This pipe wets the scrubbing roller of a floor cleaning robot evenly along its length. The datum is the middle of the roller's axis: x along it, y to the side, z up.

- Roller: 70 mm diameter, 282 mm long.
- Support: two stainless steel end plates, from x = 143 to 146 on each side, with 8.2 mm holes at y = 30, z = 34.
- At x = -146 a guard lies on the plate, so nothing may stand out there. That end is closed with a 6 mm plug.
- At the other end a hose of 6 mm bore comes from above.
- Beyond that end plate, a removable cap reaches up to z = 26 and slides outward; a wheel arm stands at x = 170.
- Flow: up to 1.5 l/min of water with neutral detergent.
- Yearly need: 1,500.

Even wetting depends on the ratio of jets to bore. Seven jets of 1.2 mm have 7.9 mm² together, against 28 mm² in a 6 mm bore. The water therefore loses most of its pressure in the jets and little along the pipe. They stand 40 mm apart, from x = -120 to 120, and point straight down on the roller's flank.

The pipe is 8 × 1 mm stainless steel 304, which can be welded to the end plates and resists the detergent. It starts flush with the plate at x = -146. Past the other plate it turns up at x = 161, on a 12 mm bend radius. Its outside then lies at 165 mm, 5 mm from the wheel arm, and the level run stays 4 mm above the cap. The upright end, at z = 70, takes the hose directly, so no fitting is needed.

The jets are drilled in a jig after bending, so that they all point the same way.

The part in FreeCAD (millimetres):

```python
"""Spray bar. z = 0 is the floor under the roller, 35 mm below the roller's axis."""

import FreeCAD as App
import Part
from FreeCAD import Vector

DOWN = Vector(0, 0, -1)
LEFT = Vector(1, 0, 0)
YOKE_X = 146
SPRAY_AT, SPRAY_D, SPRAY_INLET, SPRAY_JETS = (30, 69), 8, (161, 105), range(-120, 121, 40)


def rod(path, d, bend):
    """A round rod along x, then up, with a bend at the corner."""
    start, corner, end = path
    bend_start = corner - Vector(bend, 0, 0)
    centre = bend_start + Vector(0, 0, bend)
    bend_end = corner + Vector(0, 0, bend)

    section = Part.Face(Part.Wire(Part.makeCircle(d / 2, start, LEFT)))
    run = section.extrude(bend_start - start)
    section.translate(bend_start - start)
    elbow = section.revolve(centre, Vector(0, -1, 0), 90)
    section.rotate(centre, Vector(0, -1, 0), 90)
    rise = section.extrude(end - bend_end)
    return run.fuse([elbow, rise]).removeSplitter()


def tube(path, d, wall, bend):
    """A bent tube along a path."""
    return rod(path, d, bend).cut(rod(path, d - 2 * wall, bend))


SPRAY_BEND, SPRAY_WALL, JET_D = 12, 1, 1.2
SPRAY_PATH = [
    Vector(-YOKE_X, *SPRAY_AT),
    Vector(SPRAY_INLET[0], *SPRAY_AT),
    Vector(SPRAY_INLET[0], SPRAY_AT[0], SPRAY_INLET[1]),
]

bar = tube(SPRAY_PATH, SPRAY_D, SPRAY_WALL, SPRAY_BEND)
jets = [Part.makeCylinder(JET_D / 2, SPRAY_D, Vector(x, *SPRAY_AT), DOWN) for x in SPRAY_JETS]
bar = bar.cut(jets)

result = bar
Part.show(result)
```
